A profile rail, 28 mm wide, has to lie straight on top of a welded box beam that is 101.6 mm wide, 1,468 mm long and has a 6.35 mm wall. Design what goes between them. The rail is held by M8 screws that reach 11 mm below its foot; the first stands 74.2 mm from the beam's inner end, with 17 more at 80 mm pitch. The rail carries a travelling robot arm, which lifts or presses it with up to 5 kN at a block and pushes it sideways with 0.8 kN. The beam distorts when it is welded. Yearly need: 240.

Welding leaves the beam neither flat nor straight, and its 6.35 mm wall is too thin to mill and still hold M8 threads. A strip of S235 flat bar, 50.8 x 15.9 mm, is therefore sawn to the beam's length and welded on top, and only then machined.

The seat is milled 3.2 mm deep, which takes out the distortion. It is 28.2 mm wide, so the rail drops in with 0.2 mm of play and can be pushed against one shoulder, which then sets its line and takes the side load in that direction. In the other direction the screws hold it by friction. On each side 11.3 mm of bar remains.

Under the seat there are 12.7 mm of steel for the 18 through threads, more than the 11 mm that the screws reach. The beam's wall closes them below, so the drill goes on through it, 19 mm deep in all, and the tap follows until the bar is threaded to its underside. In a hole that ended there, the tap's lead would leave only 9 to 10 mm of full thread, and the screws would jam before they clamp the rail. Seat and threads are made in line with those of the whole bed section.

The part in OpenSCAD (millimetres):

```openscad
// End rail pad. The origin is the middle of the bar; the seat faces +Z, and the beam's inner end is at -Y.

$fn = 96;
eps = 0.01;

function row(pitch, count) = [for (k = [0 : count - 1]) (k - (count - 1) / 2) * pitch];

END_SECTION = 1500;
MID_SECTION = 3700;
JOINT_Y = MID_SECTION / 2;
PLATE_T = 15.88;
END_BEAM = END_SECTION - 2 * PLATE_T;
PAD_W = 50.8;
PAD_T = 15.875;
SEAT_DEPTH = 3.175;  // the seat is milled after welding and stress relief
RAIL_W = 28;  // size 30 profile rail
RAIL_L = 3320;
RAIL_GAP = 0.2;
RAIL_PITCH = 80;
RAIL_SEAT = RAIL_W + 0.2;  // the robot travels on two such rails: one is pushed against its seat's shoulder, and the other is set parallel to it
RAIL_SCREW = 8;
RAIL_Y = (RAIL_L + RAIL_GAP) / 2;
RAIL_SCREW_Y = [for (s = [-1, 1], y = row(RAIL_PITCH, 42)) s * RAIL_Y + y];
END_Y = JOINT_Y + END_SECTION / 2;

// The pad's threads: those screws of the whole run of rails that fall on it.
module strip_threads(middle, length, screws, thickness) {
    for (y = screws)
        if (abs(y - middle) < length / 2)
            translate([0, y - middle, 0])
                cylinder(d = RAIL_SCREW, h = thickness + 2 * eps, center = true);
}

// Flat bar with a seat milled along it.
module strip(width, thickness, length, seat) {
    translate([0, length / 2, 0])
        rotate([90, 0, 0])
            linear_extrude(length)
                difference() {
                    square([width, thickness], center = true);
                    translate([-seat / 2, thickness / 2 - SEAT_DEPTH])
                        square([seat, SEAT_DEPTH + eps]);
                }
}

module rail_pad(middle, length) {
    difference() {
        strip(PAD_W, PAD_T, length, RAIL_SEAT);
        strip_threads(middle, length, RAIL_SCREW_Y, PAD_T);
    }
}

rail_pad(END_Y, END_BEAM);
```
